- Rear end of a tank for solvents and wax at 65 °C, under 70 kPa of vacuum or 35 kPa of pressure.
- Datum: the tank's inner floor, on its centre line. The tank is 176 mm wide and 151 high inside. Its U-shaped wall is 3 mm thick 316 stainless, with 11 mm outer corner radii.
- The tank is lowered through an opening 198 mm wide.
- Liquid stops at 88 or 123 mm, each level seen by a sensor. An air hose connects above the liquid, and a temperature probe sits low in it.
- All four fittings have G1/8 threads 7 mm long. Beyond the thread the level sensors reach 0.5 mm and the probe 15 mm, at 5 mm diameter.
- Baskets hang 20 mm above the floor and, when centred, 1.5 mm from this end. They rest on 6 mm rods at ±62 mm.
- Make 400 a year.

The fittings set the thickness here, not the pressure. Taken as a clamped 176 mm square, an 8 mm plate sees only 0.31 x 0.07 x 176² / 8² = 10.5 MPa. But it holds a G1/8 thread over its whole 7 mm, and a level sensor's tip then stays 8 - 7.5 = 0.5 mm behind the inner face, where liquid still reaches it through the open end of the bore. In 3 mm plate it would stand 4.5 mm inside and foul the basket.

A 6.35 mm plate would still be too thin: the tips would stand 7.5 - 6.35 = 1.15 mm inside. Nothing keeps a basket centred, and one that is more than 1.5 - 1.15 = 0.35 mm off towards this end would strike the level sensors' glass tips as it is lowered or lifted.

The plate is laser-cut 316, 188 x 157 mm. It overlaps the U-shaped wall by 3 mm at the sides and bottom, which gives the weld a ledge, and still passes the 198 mm opening.

The level ports are at 88 and 123 mm. The air port is at 135, so its lower edge clears the highest liquid by 7 mm. The probe port is at 16 mm: the top of the probe comes to 18.5, under the baskets, and at 45 mm from the centre line it misses the rod.

The model, in OpenSCAD:

```openscad
// Retort back. The origin is in the middle of the tank, level with its top edge;
// the inner floor, from which the brief measures, is at z = -151.

$fn = 96;

T_WALL = 3.04;
T_BACK = 8;  // takes in the level sensors, which reach 7.5 mm
TANK_W = 176;
TANK_L = 180;
TANK_DEEP = 151;
TANK_R = 8;  // inner corner radius of the U-shaped wall
Z_UNDER = -TANK_DEEP - T_WALL;
G8 = 9.73;
EPS = 0.01;

AIR_PORT = [-45, TANK_L / 2 + T_BACK, -16];
LEVEL_3 = [45, TANK_L / 2 + T_BACK, -28];
LEVEL_2 = [45, TANK_L / 2 + T_BACK, -63];
PROBE = [45, TANK_L / 2 + T_BACK, -135];

// Bores running towards -y from each place
module holes(d, places, depth = 30) {
    for (p = places)
        translate(p + [0, EPS, 0])
            rotate([90, 0, 0])
                cylinder(d = d, h = depth + EPS);
}

// Plate with its top edge at z = 0 and rounded lower corners
module retort_end(y, t) {
    w = TANK_W + 2 * T_WALL + 6;
    h = 3 - Z_UNDER;
    r = TANK_R + T_WALL + 3;

    translate([0, y + t, 0])
        rotate([90, 0, 0])
            linear_extrude(height = t)
                hull() {
                    translate([-w / 2, r - h])
                        square([w, h - r]);
                    for (side = [-1, 1])
                        translate([side * (w / 2 - r), r - h])
                            circle(r);
                }
}

difference() {
    retort_end(TANK_L / 2, T_BACK);
    holes(G8, [AIR_PORT, LEVEL_3, LEVEL_2, PROBE]);
}
```
